- One side of a serving robot's base cover; another closes the far side at the middle plane.
- Datum: x forward from the column's axis, y outward from the middle plane, z from the floor plate.
- Fixings: 3.5 mm tapping screws from below at (-8, 49), (110, 49), (284, 95). An M5 screw at the rear, y 9, z 140, goes into a nut whose face is at x -40.7.
- Bowl support ring: centred at x 284, its rim 170 mm across and down to z 186, the underside of its screw tabs at z 194, with 7.9 mm sockets at x 265 and 303, y 70, for 3.5 mm screws.
- Mains switch: cut-out 28.5 x 11 mm at x 10, z 141, for a 3 mm panel.
- Rear opening for inlet and leads: 22 mm out, 66 mm high.
- Type label: on the side, within x 14 to 144, z 74 to 118.
- Other covers hide the top along the middle and the front out to y 48.
- Contents reach y 51 as far as x 241.
- Load: half of a 1 kg bowl with balls, plus 50 N from a leaning hand.
- Visible; knocked in use. 3,000 a year.

This is a large visible part with lugs, bosses and a switch opening, so it is injection-moulded in ABS and painted. The wall is 3 mm, which also suits the switch's snaps, and 2 mm in the oval panel.

The side runs 56 mm out, leaving 53 mm inside for the contents. At the bowl it swells into a drum of 102 mm radius, which brings the wall out to the lug at y 95 and under the ring. The roof is at 186 mm, and the side rolls into it with a 38 mm radius.

Two bosses, 8 mm across and 8 mm high, stand on the roof. They enter the ring's sockets, so the ring places the shell and ties it to the other side. Three lugs 11 mm high take the floor screws without showing a screw on the side. A shallow oval panel and two raised bands break up the long side.

The model, in CadQuery:

```python
"""Near shell. It is drawn on the -y side: the brief's y, outward, is -y here."""

import math
import cadquery as cq

PILOT = {2.2: 1.7, 2.9: 2.3, 3.5: 2.8}  # holes for tapping screws in plastics
CLEAR = {2.2: 2.5, 2.9: 3.2, 3: 3.4, 3.5: 4, 4: 4.5, 5: 5.5, 6: 6.6}
WALL = 3
BASE_H, BASE_HALF, BASE_REAR, BASE_CORNER_R = 186, 56, -44, 16
ROLL_Z, ROLL_R = 156, 38  # the sides roll in above this height
THROAT_X, DRUM_R, BLEND_R = 284, 102, 40
BLEND_X = THROAT_X - math.sqrt((DRUM_R + BLEND_R) ** 2 - (BASE_HALF + BLEND_R) ** 2)
NOSE_X, NOSE_Z, NOSE_R = 348, 127, 59
STRIP_HALF = 48
PANEL_X, PANEL_Z, PANEL_R, PANEL_DEPTH = 47, 84, 50, 1
LABEL_X, LABEL_Z, LABEL_H = (14, 144), 96, 44  # pad for the type label
BAND_X, BAND_ZS, BAND_W, BAND_H = 150, (68, 92), 16, 1.4
SWITCH_AT, SWITCH_CUT = (10, 141), (28.5, 11)
SHELL_LUGS = [(-8, 49), (110, 49), (THROAT_X, 95)]
LUG_W, LUG_H = 7, 11
THROAT_SCREWS = [(-19, -70), (19, -70)]  # from the bowl support ring's axis
THROAT_BOSS_H = 8
THROAT_BOSS_D = 8
SEAM_SCREW = (-9, 140)
REAR_WINDOW = (44, 66)


def outline(*corners):
    """A sketch through corners (x, y) or (x, y, radius)."""
    sketch = cq.Sketch().polygon([c[:2] for c in corners + corners[:1]])
    for x, y, radius in (c for c in corners if len(c) > 2):
        corner = cq.selectors.NearestToPointSelector((x, y, 0))
        sketch = sketch.reset().vertices(corner).fillet(radius)
    return sketch.reset()


def blend_end(inset):
    """Where the blend from the flat side meets the drum."""
    share = (DRUM_R - inset) / (DRUM_R + BLEND_R)
    return (THROAT_X + (BLEND_X - THROAT_X) * share, -(BASE_HALF + BLEND_R) * share)


def base_body(inset):
    """The base's outer form, or the form that lies so far under its skin."""
    nose = outline(
        (NOSE_X, 0),
        (NOSE_X, 1.1 * inset - 80),
        (NOSE_X + NOSE_R - inset, 0.6 * inset - 54, 12 - inset),
        (NOSE_X + NOSE_R - inset, 0),
    )
    rear, half = BASE_REAR + inset, BASE_HALF - inset + 0.3
    limits = outline(
        (rear, 0),
        (rear + 1.2, -half, BASE_CORNER_R - inset),
        (60, -half),
        (60, -120),
        (450, -120),
        (450, 0),
    )
    roof = BASE_H - inset  # its underside has draft
    under_roof = (
        cq.Workplane("YZ", origin=(-100, 0, 0))
        .polyline([(-120, 0), (0, 0), (0, roof + inset * 0.25), (-120, roof - inset * 0.25)])
        .close()
        .extrude(600)
    )
    return (
        cq.Workplane("XY")
        .moveTo(-90, inset - BASE_HALF)
        .lineTo(BLEND_X, inset - BASE_HALF)
        .tangentArcPoint(blend_end(inset), relative=False)
        .tangentArcPoint((THROAT_X + DRUM_R - inset, 0), relative=False)
        .lineTo(-90, 0)
        .close()
        .extrude(ROLL_Z + ROLL_R - inset)
        .faces(">Z")
        .edges("not(<X or >Y)")
        .fillet(ROLL_R - inset)
        .union(cq.Workplane("XY").placeSketch(nose).extrude(NOSE_Z))
        .union(
            cq.Workplane("XY", origin=(0, 0, NOSE_Z))
            .placeSketch(nose)
            .revolve(88, (NOSE_X, 0), (NOSE_X, -1))
        )
        .intersect(cq.Workplane("XY").placeSketch(limits).extrude(220))
        .intersect(under_roof)
    )


# the oval panel, which fades out on the drum
recess = (
    cq.Workplane("ZX", origin=(0, -BASE_HALF - 20, 0))
    .center(PANEL_Z, PANEL_X + 150)
    .slot2D(300 + 2 * PANEL_R + 16, 2 * PANEL_R + 16, 90)
    .extrude(22, taper=20)
    .intersect(
        cq.Workplane("XY")
        .placeSketch(
            outline(
                (-40, -85),
                (BLEND_X + 40, -85),
                (BLEND_X + 14, PANEL_DEPTH - BASE_HALF, 38),
                (-40, PANEL_DEPTH - BASE_HALF),
            )
        )
        .extrude(BASE_H)
    )
)
shell = base_body(0).cut(recess)

label = outline(
    (LABEL_X[0], LABEL_Z - LABEL_H / 2, 21),
    (LABEL_X[1], LABEL_Z - LABEL_H / 2, 8),
    (LABEL_X[1], LABEL_Z + LABEL_H / 2, 8),
    (LABEL_X[0], LABEL_Z + LABEL_H / 2, 21),
)
shell = shell.union(
    cq.Workplane("XZ", origin=(0, PANEL_DEPTH - BASE_HALF, 0))
    .placeSketch(label)
    .extrude(0.5, taper=20)
)

band_end = math.radians(-36)
for z in BAND_ZS:
    path = (
        cq.Workplane("XY", origin=(0, 0, z))
        .moveTo(BAND_X, -BASE_HALF)
        .lineTo(BLEND_X, -BASE_HALF)
        .tangentArcPoint(blend_end(0), relative=False)
        .tangentArcPoint(
            (THROAT_X + DRUM_R * math.cos(band_end), DRUM_R * math.sin(band_end)),
            relative=False,
        )
        .wire()
    )
    band = (
        cq.Workplane("YZ", origin=(BAND_X, 0, 0))
        .polyline(
            [
                (1.8 - BASE_HALF, z - BAND_W / 2 - 2),
                (1.8 - BASE_HALF, z + BAND_W / 2 + 2),
                (-BASE_HALF - BAND_H, z + BAND_W / 2 - 3),
                (-BASE_HALF - BAND_H, z - BAND_W / 2 + 3),
            ]
        )
        .close()
        .sweep(path, transition="transformed")
    )
    shell = shell.union(band)

shell = shell.cut(base_body(WALL))

# the front strip covers this
shell = shell.cut(
    cq.Workplane("XY")
    .moveTo(THROAT_X, 2.5 - STRIP_HALF)
    .rect(450 - THROAT_X, 7.5 + STRIP_HALF, centered=False)
    .extrude(220)
)
top = cq.Workplane("XY", origin=(0, 0, BASE_H - 6))
shell = shell.cut(
    top.moveTo(THROAT_X, -STRIP_HALF - 0.2)
    .rect(NOSE_X + 22 - THROAT_X, STRIP_HALF + 10.2, centered=False)
    .extrude(10)
)
# the top cover hides this
shell = shell.cut(
    cq.Workplane("XY", origin=(0, 0, BASE_H - 6))
    .moveTo(-35, -35)
    .rect(THROAT_X + 75, 70, centered=False)
    .extrude(10)
    .edges("|Z")
    .fillet(24)
)
shell = shell.cut(
    cq.Workplane("XY", origin=(THROAT_X, 0, BASE_H - 6)).circle(60).extrude(10)
)

width, high = REAR_WINDOW
shell = shell.cut(
    cq.Workplane("YZ", origin=(BASE_REAR - 1, 0, 0))
    .polyline([(-width / 2, -5), (width / 2, -5), (width / 2, high + 0.07 * width), (-width / 2, high)])
    .close()
    .extrude(6)
)

shell = shell.union(
    cq.Workplane("XY", origin=(THROAT_X, 0, BASE_H))
    .pushPoints(THROAT_SCREWS)
    .circle(THROAT_BOSS_D / 2)
    .extrude(THROAT_BOSS_H, taper=1)
)
shell = shell.cut(
    cq.Workplane("XY", origin=(THROAT_X, 0, BASE_H + THROAT_BOSS_H - 9.3))
    .pushPoints(THROAT_SCREWS)
    .circle(PILOT[3.5] / 2)
    .extrude(9.3)
)

# screw lugs that stand on the floor plate
lug = outline(
    (-LUG_W / 2 - 0.2, -5),
    (LUG_W / 2 + 0.2, -5),
    (LUG_W / 2, 3.5, 3),
    (-LUG_W / 2, 3.5, 3),
)
for x, y in SHELL_LUGS:
    foot = (
        cq.Workplane("XY", origin=(x, -y, 0))
        .placeSketch(lug)
        .extrude(LUG_H)
        .intersect(
            cq.Workplane("YZ", origin=(x - 5, -y, 0))
            .polyline([(-6, 0), (5, 0), (5, LUG_H - 0.2), (-6, LUG_H)])
            .close()
            .extrude(10)
        )
    )
    pilot = cq.Workplane("XY", origin=(x, -y, 0)).circle(PILOT[3.5] / 2).extrude(LUG_H)
    shell = shell.union(foot).cut(pilot)

shell = shell.cut(
    cq.Workplane("XZ", origin=(0, -BASE_HALF + 5, 0))
    .center(*SWITCH_AT)
    .rect(*SWITCH_CUT)
    .extrude(10)
)
shell = shell.cut(
    cq.Workplane("YZ", origin=(BASE_REAR, 0, 0))
    .center(*SEAM_SCREW)
    .circle(CLEAR[5] / 2)
    .extrude(2 * WALL)
)

result = shell
```
